A module cage passes through a window in a card's bracket, and the gap between them leaks radio noise. Bridge it electrically.

With x measured back from the cage's mouth, the bracket is a 0.8 mm plate at x = 3.1 to 3.9. The cage is 14.5 mm wide and 9.45 mm high outside. The window leaves 0.55 mm above it and at each side, and 0.9 mm below, but can sit 0.33 mm out of place in any direction. The bracket slides on from the mouth, by hand, so keep each contact under 1 N.

Under the cage a latch moves within 3.05 mm of the centre line; stay clear of it. The latch's floor plate begins at x = 10.6, and your part also has to push that plate rearward as it is fitted. The cage's steel can be welded to. 200,000 a year.

Light force over a short span calls for very thin spring strip, so I take hard 301 stainless, 0.05 mm thick, nickel plated. Force goes with thickness cubed: the same fingers in 0.1 mm would press eight times harder.

There are 13 arches, five on top, three on each side and one on each side of the latch underneath. Each is 2.4 mm wide and crests at x = 3.4, inside the bracket's thickness. The front slopes up gently from the mouth, so the bracket rides on without catching. The toes slide on the cage as the arches flatten, and a strip joins them within each row.

The shape is as the window holds it. Free, the arches are formed 0.4 mm higher, more than the 0.33 mm error, so each side keeps contact. I estimate 0.4 N apiece, to be tested.

A 1.1 mm band behind the arches wraps the cage and takes the spot welds. Its rear edge, at x = 10.6, pushes the floor plate back. The band stops 3.25 mm from the centre line, clear of the latch.

The part in CadQuery (millimetres):

```python
"""Finger collar."""

import math
import cadquery as cq

CAGE_W = 14
CAGE_H = 8.95
CAGE_T = 0.25
CAGE_R = 0.25
UNDER_Z = 0.2
ROOF_Z = UNDER_Z + CAGE_T + CAGE_H
FLAP_X = (10.6, 33.2)
TONGUE_W = 5.1
TONGUE_GAP = 0.5
COLLAR_T, BAND_X = 0.05, (9.5, FLAP_X[0])  # the band is welded on behind the bracket, not folded round the mouth's edge
LEAF_PITCH, LEAF_SLIT, SLIT_X, SOLE_LEAF_Y = 2.7, 0.3, (1.5, 8.9), 4.7
LEAF_ROOT, LEAF_CREST, LEAF_TOE, LEAF_END = 9.3, 3.4, 0.9, 0.2
BOW = 0.55
SILL = 0.9


def formed(plane, path, thickness, radius, width):
    """A strip of sheet whose middle follows the path, with round bends of that inside radius."""
    points = [cq.Vector(*p) for p in path]
    after = (points[1] - points[0]).normalized()
    stations = [(points[0], after)]
    for corner, onward in zip(points[1:], points[2:]):
        before, after = after, (onward - corner).normalized()
        setback = (radius + thickness / 2) * math.tan(before.getAngle(after) / 2)
        stations += [(corner - before * setback, before), (corner + after * setback, after)]
    stations.append((points[-1], after))

    # up one face of the sheet and back down the other, lines and bends by turns
    half = cq.Vector(0, 0, thickness / 2)
    left = [p + half.cross(d) for p, d in stations]
    right = [p - half.cross(d) for p, d in reversed(stations)]
    outline = plane.moveTo(right[-1].x, right[-1].y)
    for side in (left, right):
        outline = outline.lineTo(side[0].x, side[0].y)
        for i, p in enumerate(side[1:]):
            if i % 2 == 0:
                outline = outline.lineTo(p.x, p.y)
            else:
                outline = outline.tangentArcPoint((p.x, p.y), relative=False)
    return outline.close().extrude(width)


def fingers(count, bow):
    """A row of arches that spring from the collar's band. A strip joins their toes, and slides on the cage as they flatten."""
    width = count * LEAF_PITCH - LEAF_SLIT
    path = [(BAND_X[0], 0), (LEAF_ROOT, 0), (LEAF_CREST, bow - COLLAR_T + 0.02), (LEAF_TOE, 0), (LEAF_END, 0)]
    row = formed(cq.Workplane("XZ", origin=(0, width / 2, 0)), path, COLLAR_T, 1, width)
    if count > 1:
        slit = cq.Sketch().rect(SLIT_X[1] - SLIT_X[0], LEAF_SLIT).vertices().fillet(0.1)
        row = row.cut(
            cq.Workplane("XY", origin=(sum(SLIT_X) / 2, 0, 0))
            .rarray(1, LEAF_PITCH, 1, count - 1)
            .placeSketch(slit)
            .extrude(2 * bow, both=True)
        )
    return row


t = COLLAR_T
y, low, high = CAGE_W / 2 + CAGE_T + t / 2, UNDER_Z - t / 2, ROOF_Z + CAGE_T + t / 2
end, middle = TONGUE_W / 2 + TONGUE_GAP + 0.2, (low + high) / 2
top, side, sole = fingers(5, BOW), fingers(3, BOW), fingers(1, SILL)
band = [(-end, low), (-y, low), (-y, high), (y, high), (y, low), (end, low)]
collar = formed(cq.Workplane("YZ", origin=(BAND_X[0], 0, 0)), band, t, CAGE_R, BAND_X[1] - BAND_X[0])
for at, turn, row in (((0, high), 0, top), ((-y, middle), 90, side), ((y, middle), -90, side),
                      ((-SOLE_LEAF_Y, low), 180, sole), ((SOLE_LEAF_Y, low), 180, sole)):
    collar = collar.union(row.rotate((0, 0, 0), (1, 0, 0), turn).translate((0, *at)))

result = collar
```
